A small quadcopter carries its camera between two upright side plates, and they must meet an obstacle before the lens does. One shape serves both sides. We need 600 a year.

Datum is the camera's pivot axis.

- Lower deck: top face 13 mm below, 2.5 mm thick. Upper deck: underside 9 mm above, 1.5 mm thick. Standoffs hold them 22.0 mm apart.
- Both decks have slots 1.6 mm wide: a closed one for a 4.2 mm tab centred 4.7 mm behind the pivot, and one open to the front that starts 2.3 mm ahead.
- A standoff's surface lies 8.75 mm behind the pivot.
- A rubber bush on the pivot needs an 8 mm hole.
- The lens reaches 10.3 mm ahead at its worst tilt.

A nose-on crash puts about 29 N on each plate, edgewise. The plate must not rattle.

A nose-on blow runs along the plate, so flat sheet suits it: woven carbon laminate, 1.5 mm, which leaves 0.1 mm of play in the slots. It is routed in one set-up.

The nose bulges to 15.4 mm ahead of the pivot, 5 mm past the lens, and spans the full 26 mm between the decks' outer faces. The rear tab ends flush with those faces too.

To stop rattle, the shoulders between tab and nose measure 22.1 mm against the 22.0 mm gap, so the decks pinch the plate by 0.05 mm at each end. Reliefs of 0.8 mm radius at the roots give the cutter room, and leave 1.7 mm of shoulder to bear. The edge behind the tab is set back and does not touch the decks. The back edge stops 8.4 mm behind the pivot, 0.35 mm short of the standoff. A 4.8 mm eye sits low in the nose.

CAD program (build123d, mm):

```python
"""Camera plate. Lies flat: x runs to the rear and y up. The camera's pivot is at x = -45, y = 21.5, not at the origin."""

from build123d import *

FOOT_H, BOTTOM_T, STANDOFF_H, TOP_T = 6, 2.5, 22, 1.5
DECK_Z = FOOT_H + BOTTOM_T
ROOF_Z = DECK_Z + STANDOFF_H
TOP_Z = ROOF_Z + TOP_T
CHEEK_T = 1.5
CHEEK_BACK_Y = -36.6
TAB_Y = -40.3
TAB_L = 4.2
NOSE_SLOT_Y = -47.3
RELIEF_R = 0.8
CHEEK_PINCH = 0.05  # each shoulder stands this far past the standoffs' ends, so the decks clamp the plate
CHEEK_NOSE = [(-54.5, FOOT_H, 4), (-59.6, 11, 8), (-60.9, 19, 16), (-57.8, 27, 14), (-52.5, TOP_Z, 5)]
PIVOT_Y, PIVOT_Z, PIVOT_HOLE_D = -45, 21.5, 8
CHEEK_EYE, CHEEK_EYE_D = (-51.8, 11.2), 4.8


def outline(corners):
    """A face through (x, y, corner radius)."""
    with BuildSketch(mode=Mode.PRIVATE) as sketch:
        with BuildLine():
            Polyline(*[(x, y) for x, y, _ in corners], close=True)
        make_face()
        for x, y, radius in corners:
            if radius:
                fillet(sketch.vertices().sort_by_distance((x, y, 0))[0], radius)
    face = sketch.face()
    return face if face.normal_at().Z > 0 else -face


back, front = TAB_Y + TAB_L / 2, TAB_Y - TAB_L / 2
low, high = DECK_Z - CHEEK_PINCH, ROOF_Z + CHEEK_PINCH
lower, upper = ([(CHEEK_BACK_Y, root + relief, 0), (back, root + relief, RELIEF_R), (back, tip, 0), (front, tip, 0), (front, root, 0), (NOSE_SLOT_Y, root, 0), (NOSE_SLOT_Y, tip, 0)]
                for root, tip, relief in ((low, FOOT_H, RELIEF_R), (high, TOP_Z, -RELIEF_R)))
with BuildPart() as plate:
    with BuildSketch():
        add(outline(lower + CHEEK_NOSE + upper[::-1]))
        with Locations(*[(y, z) for y in (front - RELIEF_R, NOSE_SLOT_Y + RELIEF_R) for z in (low, high)]):
            Circle(RELIEF_R, mode=Mode.SUBTRACT)  # room for the cutter at the tabs' roots
    extrude(amount=CHEEK_T)
    with Locations((PIVOT_Y, PIVOT_Z)):
        Hole(PIVOT_HOLE_D / 2)
    with Locations(CHEEK_EYE):
        Hole(CHEEK_EYE_D / 2)

result = plate.part
```
